Inside the metal nose of a network module, this piece holds eight spring contacts over the plug and insulates them from the shell. In mm: x back from the nose's face, y from the middle, z up.

- Nose: 8.9 wide up to z 11.25, or 11.8 ahead of x 10.5; 11.7 wide below z 10.1. The release slider's wings pass over the piece at z 11.55, from x 7.2 to 11.8, within y ±1.7.
- Plug: top limit z 9.25, stops at x 8.6.
- Board: top z 9.25, from x 10; two 1.2 holes at x 14.6, y ±4.2. Cable-side circuits on that top face reach x 24, between y -4.9 and 2.4. The shell's ledges rest on it from x 21, outside y ±5.2. From x 18 to 22.5, within y ±3.45, the shell's underside is at z 10.1.
- Contacts: pitch 1.02, strip 0.35 thick, 0.42 wide, barbs 0.72 wide at x 8.7 to 9.5; hairpins 0.7 wide bend at x 3.6. They go in from the front. Tails at x 10.8 and 12.1 end at z 7.8. Free tips rest at x 9.1, z 7.2.
- 1500 V to the shell; flame class V0; soldered tails.
- Volume: 200,000 a year.

Insulation and fine grooves point to a moulding. It is PA6 V0, with a slide from the front forming the grooves along the contacts' way in.

Each groove is 0.52 mm wide, so the ribs between them are 0.5 mm and the 0.72 mm barbs bite 0.1 mm into each side. The hairpins share one open pocket, where they can flex.

A comb hangs down at x 8.85, 0.25 mm behind the plug's stop, so the plug never hits it. The free tips rest on its 0.7 mm bar.

A flange 0.8 mm thick forms the jack's roof, with a 0.35 mm lead-in. It continues as an apron to x 24, between the cable-side circuits and the shell. It doesn't guard their sides: from x 21 the shell's ledge is only 0.3 mm from circuits at y -4.9, and 1500 V, 2.1 kV at its peak, can jump that. The nose's side wall, 0.95 mm from them, is too near as well, and so is the shell 0.85 mm above the board, just beyond the apron's edge at y 2.4. The board's designer is therefore asked to draw these circuits in to 1.5 mm from bare metal: within y ±4.3 ahead of x 17, and between y -3.7 and 1.7 behind it. The apron still spans y -4.9 to 2.4, and so overhangs them on both sides: the way out past its edges is 1.2 + 0.3 = 1.5 mm to the ledge, and 0.7 + 0.85 = 1.55 mm to the shell above.

Two pegs reach z 7.4, 0.4 mm beyond the tails, and so find the board first. PA6 melts near 220 °C, so the tails need brief local soldering, and the thin ribs must be checked after it.

The part in CadQuery (millimetres):

```python
"""Jack insert."""

from math import cos, radians, sin, tan
import cadquery as cq

SIDES = (-1, 1)
GAP, PLAY = 0.05, 0.1
BELLY = 11.5
WALL = 0.7
JACK_L = 8.6
COVER_X = 18
BOARD_Z = BELLY - 2.25
CONTACT_PITCH, CONTACT_W, CONTACT_T, CONTACT_R = 1.02, 0.42, 0.35, 0.7
HAIRPIN_X, HAIRPIN_Z, HAIRPIN_W, TAPER_X = 3.6, 10.25, 0.7, (4.3, 5.2)
BACK_SLOPE = 5
KNEE_ANGLE = 26
LEG_L = 4.4
TAIL_X = (10.8, 12.1)
TAIL_Z = 7.8
TAILS = [(TAIL_X[i % 2], (i - 3.5) * CONTACT_PITCH) for i in range(8)]
INSERT_X, INSERT_HALF, INSERT_TOP, INSERT_LEAD = (0.3, 10.5, 12.95), 4.4, (11.8, 11.15), 0.35
FLANGE_HALF, SEAT_LOW, APRON_X, APRON_Y = 5.75, 10.1, 24, (-4.9, 2.4)
COMB_X, GROOVE_W, POCKET_X = (JACK_L + 0.25, 9.8), CONTACT_W + PLAY, TAPER_X[1] + 0.8
REST_Z = HAIRPIN_Z - 2 * CONTACT_R - CONTACT_T + CONTACT_R * cos(radians(KNEE_ANGLE)) - LEG_L * sin(radians(KNEE_ANGLE))
COMB_Z = REST_Z - WALL
PEG_X, PEG_Y, PEG_Z, PEG_HOLE = 14.6, 4.2, TAIL_Z - 0.4, 1.2


def both(half):
    return -half, half


def across(points, y):
    """An outline in x and z, from one y to the other."""
    return cq.Workplane("XZ", origin=(0, max(y), 0)).polyline(points).close().extrude(abs(y[1] - y[0]))


front, shoulder, rear = INSERT_X
roof = HAIRPIN_Z + (CONTACT_R + CONTACT_T) / cos(radians(BACK_SLOPE))
insert = across([(front, BOARD_Z), (COMB_X[0], BOARD_Z), (COMB_X[0], COMB_Z), (COMB_X[1], COMB_Z), (COMB_X[1], BOARD_Z), (rear, BOARD_Z),
                 (rear, INSERT_TOP[1]), (shoulder, INSERT_TOP[1]), (HAIRPIN_X, INSERT_TOP[0]), (front, INSERT_TOP[0])], both(INSERT_HALF))

# The flange is the jack's roof, with a lead-in for the plug; it and the apron insulate the cable's side of the board from the shell
flange = across([(front, BOARD_Z + INSERT_LEAD), (front + INSERT_LEAD, BOARD_Z), (COVER_X, BOARD_Z), (COVER_X, SEAT_LOW - GAP), (front, SEAT_LOW - GAP)], both(FLANGE_HALF))
lead = across([(front, BOARD_Z + INSERT_LEAD), (front + INSERT_LEAD, BOARD_Z), (front, BOARD_Z)], both(INSERT_HALF))
apron = cq.Workplane("XY", origin=(COVER_X, APRON_Y[0], BOARD_Z)).box(
    APRON_X - COVER_X, APRON_Y[1] - APRON_Y[0], SEAT_LOW - GAP - BOARD_Z, centered=False)
insert = insert.union(flange).cut(lead).union(apron)

# The hairpins flex in one pocket. Each back lies against the roof of its groove; the free end presses on the bar of the comb
for end, y, half in ((POCKET_X, 0, TAILS[-1][1] + HAIRPIN_W / 2 + GAP), *((x + CONTACT_T, y, GROOVE_W / 2) for x, y in TAILS)):
    insert = insert.cut(across([(front, REST_Z), (end, REST_Z), (end, roof - (end - HAIRPIN_X) * tan(radians(BACK_SLOPE))),
                                (HAIRPIN_X, roof), (front, roof)], (y - half, y + half)))

# Pointed pegs enter the board before the tails do
pegs = (
    cq.Workplane("XY", origin=(0, 0, BOARD_Z))
    .pushPoints([(PEG_X, s * PEG_Y) for s in SIDES])
    .circle((PEG_HOLE - PLAY) / 2)
    .extrude(PEG_Z - BOARD_Z)
    .faces("<Z").edges().chamfer(0.25)
)

result = insert.union(pegs)
```
